Solar panels and radio antennas ride above a rover's lid on one plate. Its datum is the rover's centreline, midway between the axles; x runs across and y to the rear.

- Seven posts, 8 mm across and 7 mm high, carry it by M4 screws at (0, -208) and at x = ±165 with y = -76, 76 and 219.
- It holds 18 panels of 100 × 69 × 3 mm, 28 g each. Their wires leave the back, 38 mm either side of the middle.
- Two antennas, 355 mm tall and 45 g each, stand in 1/4-36 threaded sockets at (±22, 250), leaning 4° forward.
- Wheels turn beyond x = ±195. The plate may reach from y = -240 to 280.
- Landings shake it at 15 g.
- It lives in full sun and dust.
- Two are needed a year.

The panels need support at their edges and free backs for their wires. I cut the plate from 2 mm aluminium 5052-H32 by laser. This sheet bends without cracking, and two plates a year need no tooling.

The panels lie in three columns and six rows at 102 × 70.5 mm. Under each is a window of 88 × 50 mm. It leaves 6 mm of glue land at the sides and 9.5 mm at the ends, lets the wires through, and saves about 0.4 kg over the whole plate.

The side posts stand outside the panels, so 12 mm wide ears reach out to them. At 15 g, roughly 0.95 kg of deck pulls with about 140 N, or 20 N a screw.

At the rear a tab, 64 mm wide, is bent up by 4 degrees, which gives the antennas their lean. It has a third 6.5 mm hole between the two in use.

The model, in build123d:

```python
"""Deck plate."""

import math
from build123d import *

CLEAR = {2: 2.2, 3: 3.4, 4: 4.5}
DECK_T = 2
DECK_X = 159
DECK_FRONT = -210
DECK_REAR = 231
DECK_CORNER = 3
EAR_R = 6
POSTS = [(0, -208)] + [(x, y) for x in (-165, 165) for y in (-76, 76, 219)]
TILE_PITCH = (102, 70.5)
TILE_COUNT = (3, 6)
TILES_Y = 15
TILE_WINDOW = (88, 50)
TAB_WIDTH, TAB_BEND_Y, TAB_LENGTH, TAB_ANGLE, TAB_R = 64, 235, 25, 4, 2
ANTENNA_X = 22
ANTENNA_AT = 15
SMA_HOLE = 6.5
TILES = [((i - 1) * TILE_PITCH[0], TILES_Y + (j - 2.5) * TILE_PITCH[1]) for j in range(TILE_COUNT[1]) for i in range(TILE_COUNT[0])]
CUT = Mode.SUBTRACT
TAB = Pos(0, TAB_BEND_Y, DECK_T + TAB_R) * Rot(TAB_ANGLE, 0, 0) * Pos(0, 0, -DECK_T - TAB_R)  # the antenna tab, beyond its bend


def deck_flat():
    with BuildSketch(mode=Mode.PRIVATE) as flat:
        with Locations((0, (DECK_FRONT + DECK_REAR) / 2)):
            RectangleRounded(2 * DECK_X, DECK_REAR - DECK_FRONT, DECK_CORNER)
        for x, y in POSTS:
            with Locations((x - math.copysign(EAR_R / 2, x) if x else 0, y)):
                SlotOverall(3 * EAR_R, 2 * EAR_R)
        with Locations((0, TAB_BEND_Y)):
            Rectangle(TAB_WIDTH, TAB_LENGTH, align=(Align.CENTER, Align.MAX))
        with Locations(*TILES):
            RectangleRounded(*TILE_WINDOW, DECK_CORNER, mode=CUT)
        with Locations(*POSTS):
            Circle(CLEAR[4] / 2, mode=CUT)
    return flat.sketch


def tab_flat():
    with BuildSketch(mode=Mode.PRIVATE) as flat:
        Rectangle(TAB_WIDTH, TAB_LENGTH, align=(Align.CENTER, Align.MIN))
        fillet(flat.vertices().group_by(Axis.Y)[-1], DECK_CORNER)
        with Locations(*[(x, ANTENNA_AT) for x in (-ANTENNA_X, 0, ANTENNA_X)]):
            Circle(SMA_HOLE / 2, mode=CUT)
    return flat.sketch


with BuildPart() as deck:
    extrude(deck_flat(), amount=DECK_T)
    revolve(deck.faces().sort_by(Axis.Y)[-1], Axis((0, TAB_BEND_Y, DECK_T + TAB_R), (1, 0, 0)), TAB_ANGLE)
    extrude(TAB * tab_flat(), amount=DECK_T)

result = deck.part
```
